This plate is half of a crank web in a pupils' walking robot. Two of them sit face to face in one 8 mm layer and share the load.

The crankshaft is the origin and the crank pin is at (24, 0) mm. Both are cross axles, 4.7 mm across with 1.84 mm ribs and 0.8 mm fillets, pushed in by hand. They must hold by friction and key the plate without slack. The pair passes up to 0.35 N m, where the stiffest overload clutch lets go, and 25 N from each connecting bar.

Leg links swing in the same layer, so keep everything within 28 mm of the crankshaft's axis. The plate is also a general kit part. It should take further cross axles at (−8, 0) and (−8, 16), and 4.8 mm snap pins, flanged 5.9 × 1.5 mm, at (8, 0), (16, 0) and (−8, 8). The pins' barbs are 5.5 mm across at 7.1 mm from the flange's middle, and fall away toward it at 45°. We need 320,000 a year.

Each plate takes half the torque, 0.175 N m. Four rib flanks carry it at about 2 mm radius, with roughly 10 MPa on the hole, which ABS stands. It is moulded 3.9 mm thick, so that two fit in a layer.

The holes lie on two arms at a right angle, each 7.4 mm wide. A quarter-ellipse rim, 1.4 mm wide with a thinner ledge inside, ties the arms' ends together, and the space between stays open. The furthest point is 27.7 mm from the crankshaft.

The cross holes are 4.68 mm across with 1.82 mm slots, a hair under the axle. Four nibs in each close to 4.5 mm and give the grip. A 0.3 mm lead-in at both faces helps small hands. The pin holes are 4.9 mm, with 6.2 × 0.8 mm counterbores on both faces for the flanges. A 0.3 mm chamfer at both counterbores' floors opens each hole to 5.5 mm, so that the pins' barbs snap home in a pair of plates. Behind a sharp edge they would stay squeezed by up to 0.3 mm a side. Shallow pockets between the holes even out the thickness.

The model, in build123d:

```python
"""Crank plate. Thin 3 x 5 quarter ellipse with a ledge inside its rim. The crankshaft's cross hole is the origin, the crank pin's lies on +X."""

from build123d import *

PITCH = 8
BEAM_W, BEAM_T, PLATE_T = 7.4, 7.8, 3.9
HOLE_D, CBORE_D, CBORE_H = 4.9, 6.2, 0.8
HOLE_BOSS_D, POCKET_W, WEB_T = 7, 5, 1.4
LEAD_IN, EDGE = 0.3, 0.25  # chamfers at the mouths of holes, and round the faces of links that pass each other
PLATE_RIM, PLATE_LEDGE_T = 1.4, 1.9
AXLE_D = 4.7
AXLE_FILLET = 0.8
CROSS_D, CROSS_SLOT = 4.68, 1.82
NIB_R, GRIP = 0.8, 0.2  # nibs are this much tighter than their shaft
CRANK = 3
GAP = 0.1


def face_edges(part):
    """The edges round a flat piece's two faces."""
    levels = part.edges().group_by(Axis.Z)
    return levels[0] + levels[-1]


def cross(diameter, rib, corner=0):
    with BuildSketch() as section:
        Rectangle(2 * diameter, rib)
        Rectangle(rib, 2 * diameter)
        if corner:
            fillet(section.vertices().sort_by_distance((0, 0, 0))[:4], corner)
        Circle(diameter / 2, mode=Mode.INTERSECT)
    return section.sketch


def cross_bore(grow=0):
    return cross(CROSS_D + 2 * grow, CROSS_SLOT + 2 * grow, AXLE_FILLET - grow)


def cross_mouth():
    """The lead-in of a cross hole that runs down from z = 0."""
    with BuildPart() as mouth:
        with BuildSketch():
            add(cross_bore(LEAD_IN))
        extrude(amount=LEAD_IN + GAP, dir=(0, 0, -1), taper=45)
    return mouth.part


def both_faces(length):
    return Location((0, 0, length / 2)), Location((0, 0, -length / 2), (180, 0, 0))


def round_mouth(diameter):
    """The lead-in of a round hole that runs down from z = 0."""
    with BuildPart() as mouth:
        Cone(diameter / 2 - LEAD_IN, diameter / 2 + LEAD_IN, 2 * LEAD_IN, align=(Align.CENTER, Align.CENTER, Align.MAX))
    return mouth.part


def nibbed(section, shaft_d, count):
    """A hole of this section along Z, with nibs at z = 0 that grip its shaft."""
    with BuildPart() as cutter:
        with BuildSketch():
            add(section)
        extrude(amount=BEAM_T, both=True)
        with PolarLocations((shaft_d - GRIP) / 2 + NIB_R, count):
            Sphere(NIB_R, mode=Mode.SUBTRACT)
    return cutter.part


def cross_hole(length=BEAM_T):
    with BuildPart() as cutter:
        add(nibbed(cross_bore(), AXLE_D, 4))
        with Locations(*both_faces(length)):
            add(cross_mouth())
    return cutter.part


corner, long, short, r = -PITCH, (CRANK + 1) * PITCH, 2 * PITCH, BEAM_W / 2
keyed = [(corner, 0), (0, 0), (CRANK * PITCH, 0), (corner, short)]
plain = [Location((PITCH, 0)), Location((2 * PITCH, 0)), Location((corner, PITCH, 0), 90)]
between = [Location((corner + (k + 0.5) * PITCH, 0, 0)) for k in range(CRANK + 1)] + [Location((corner, (k + 0.5) * PITCH, 0), 90) for k in range(2)]

def window(grow):
    with BuildSketch() as opening:
        with Locations((corner, 0)):
            Ellipse(long + grow, short + grow)
        with Locations((corner + r, r)):
            Rectangle(long, long, align=Align.MIN, mode=Mode.INTERSECT)
        fillet(opening.vertices(), 1)
    return opening.sketch

with BuildPart() as pocket:
    with BuildSketch(Plane.XY.offset(WEB_T / 2)):
        Rectangle(PITCH, POCKET_W - 2 * LEAD_IN)
        with GridLocations(PITCH, 0, 2, 1):
            Circle(HOLE_BOSS_D / 2, mode=Mode.SUBTRACT)
    extrude(amount=PLATE_T / 2)
    mirror(about=Plane.XY)
with BuildPart() as plate:
    with BuildSketch():
        with Locations((corner, 0)):
            Ellipse(long + r, short + r)
            Rectangle(2 * long, 2 * long, align=Align.MIN, mode=Mode.INTERSECT)
            SlotCenterPoint((long / 2, 0), (0, 0), BEAM_W)
            SlotCenterPoint((0, short / 2), (0, 0), BEAM_W)
        add(window(r - PLATE_RIM), mode=Mode.SUBTRACT)
    extrude(amount=PLATE_T / 2, both=True)
    chamfer(face_edges(plate), EDGE)
    with BuildSketch():
        add(window(r - PLATE_RIM / 2))
        add(window(0), mode=Mode.SUBTRACT)
    extrude(amount=PLATE_LEDGE_T / 2, both=True)
    with Locations(*between):
        add(pocket.part, mode=Mode.SUBTRACT)
    with Locations(*keyed):
        add(cross_hole(PLATE_T), mode=Mode.SUBTRACT)
    with Locations(*[spot * face for spot in plain for face in both_faces(PLATE_T)]):
        CounterBoreHole(HOLE_D / 2, CBORE_D / 2, CBORE_H)
        Box(PITCH, POCKET_W - 2 * LEAD_IN, 2 * CBORE_H, mode=Mode.SUBTRACT)  # a rim between counterbore and pocket would not fill
    with Locations(*[spot * face for spot in plain for face in both_faces(PLATE_T - 2 * CBORE_H)]):
        add(round_mouth(HOLE_D), mode=Mode.SUBTRACT)  # room for the pins' barbs at the counterbores' floors

result = plate.part
```
